A small gearmotor has to drive a toothed nylon arc in a finger-exercise device and hold it when the current is off. This part joins the two. Distances are along the shaft from the motor's front face.

- Shaft: 2.96 mm, 2.46 mm over a flat that starts at 1.9 mm; it ends at 9 mm.
- Arc: a sector of a wheel of 52 or 56 straight teeth, module 1, 20 degrees, 1.47 mm thick at the pitch circle. That circle passes 5 mm from the shaft's axis, at 8.5 mm. One turn moves one tooth.
- Thrust washers, 3.2 mm bore: inner faces at 2.85 and 12.15 mm.
- Bush, 3 mm bore: from 12.65 to 14.65 mm; free room to 15.4 mm.
- Housing bore: 5.8 mm radius round the teeth.
- Load: 35 N along the axis while driving and 63 N while holding; 0.036 N m, up to 310 rpm. No thrust may reach the gearbox.
- The teeth contain glass fibre and run in PTFE grease; the air may be damp.
- 8,000 a year.

One tooth per turn means a single-start thread with a lead of 3.14 mm. At 5 mm pitch radius its lead angle is 5.7 degrees, low enough to lock at a friction of 0.12; fresh grease needs a holding test.

The worm is turned from free-cutting steel and nickel plated against rust and glass fibres. Its tip is cut to 5.6 mm radius to clear the housing. The 3.75 mm root leaves 2.25 mm of wall round the bore. The thread's gap is 1.79 mm at the pitch line, 0.32 mm wider than a tooth.

The body is 9 mm long and floats 0.3 mm between the washers. A blind D bore, broached 6.4 mm deep, takes 6 mm of shaft. The worm can slide on the flat without touching the shaft's end, so thrust goes to the washers. The bore's first 2.5 mm are round.

A 2.95 mm journal on the nose runs in the bush. It is turned in the same chucking as the thread, which keeps the two concentric.

CAD program (CadQuery, mm):

```python
"""Worm. Single start, right hand, along z; the gap's middle lies on +x at z = 0. Its journal stands on top, and the motor's shaft enters from below.
z = 0 is the middle of the 9 mm body, 7.5 mm from the motor's front face; z runs away from the motor."""

import math
import cadquery as cq

MODULE, PRESSURE = 1, 20
WORM_R, WORM_LENGTH, WORM_PLAY = 5, 9, 0.22  # pitch radius
WORM_LEAD, WORM_ROOT, WORM_TIP = math.pi * MODULE, WORM_R - 1.25 * MODULE, WORM_R + 0.6 * MODULE  # a stub thread clears the housing's bore
BUSH_BORE = 3
JOURNAL_D, JOURNAL_LENGTH = BUSH_BORE - 0.05, 3  # turned on the worm's nose
WORM_MOUTH, WORM_SOCKET, WORM_PILOT = 2.5, 6.4, 7.4  # how deep its bore is round, broached to a D, and drilled
SHAFT_D = 3
SHAFT_FLAT = 2.5


def lean(height, angle):
    return height * math.tan(math.radians(angle))


def drill(x, d, z0, z1, tip):
    """A round bore, d across from z0 to z1, with a drill's cone of height tip beyond it."""
    profile = [(0, z0), (d / 2, z0), (d / 2, z1), (d / 2 - lean(tip, 59), z1 + tip), (0, z1 + tip)]
    return cq.Workplane("XZ", origin=(x, 0, 0)).polyline(profile).close().revolve(360, (0, 0), (0, 1))


def d_section(z):
    """The bore's D: 3 across, 2.5 over the flat, each 0.04 more than the motor's shaft."""
    flat = SHAFT_FLAT - SHAFT_D / 2
    y = math.sqrt((SHAFT_D / 2) ** 2 - flat**2)
    return cq.Workplane("XY", origin=(0, 0, z)).moveTo(flat, -y).threePointArc((-SHAFT_D / 2, 0), (flat, y)).close()


def worm_gap(radius):
    return WORM_LEAD / 2 + WORM_PLAY + 2 * (radius - WORM_R) * math.tan(math.radians(PRESSURE))


path = cq.Wire.makeHelix(WORM_LEAD, WORM_LEAD, WORM_R)
turn = (
    cq.Workplane("XZ")
    .polyline([(radius, side * worm_gap(radius) / 2) for radius, side in ((WORM_ROOT, -1), (WORM_TIP + 0.2, -1), (WORM_TIP + 0.2, 1), (WORM_ROOT, 1))])
    .close()
    .sweep(path, isFrenet=True)
)

worm = (
    cq.Workplane("XY")
    .cylinder(WORM_LENGTH, WORM_TIP)
    .edges("%CIRCLE")
    .chamfer(0.5)
    .rotate((0, 0, 0), (0, 0, 1), 45)
)
for k in range(-2, 2):
    worm = worm.cut(turn.translate((0, 0, k * WORM_LEAD)))

journal = (
    cq.Workplane("XY", origin=(0, 0, WORM_LENGTH / 2))
    .circle(JOURNAL_D / 2)
    .extrude(JOURNAL_LENGTH)
    .faces(">Z")
    .edges()
    .chamfer(0.3)
)
worm = worm.union(journal)

# The D bore behind its round mouth, and the room for the broach's chips that the drill leaves beyond it
worm = worm.cut(d_section(-WORM_LENGTH / 2).extrude(WORM_SOCKET))
worm = worm.cut(drill(0, SHAFT_D, -WORM_LENGTH / 2, WORM_MOUTH - WORM_LENGTH / 2, 0.6))
worm = worm.cut(drill((SHAFT_FLAT - SHAFT_D) / 2, SHAFT_FLAT - 0.02, 0, WORM_PILOT - WORM_LENGTH / 2, 0.7))

result = worm
```
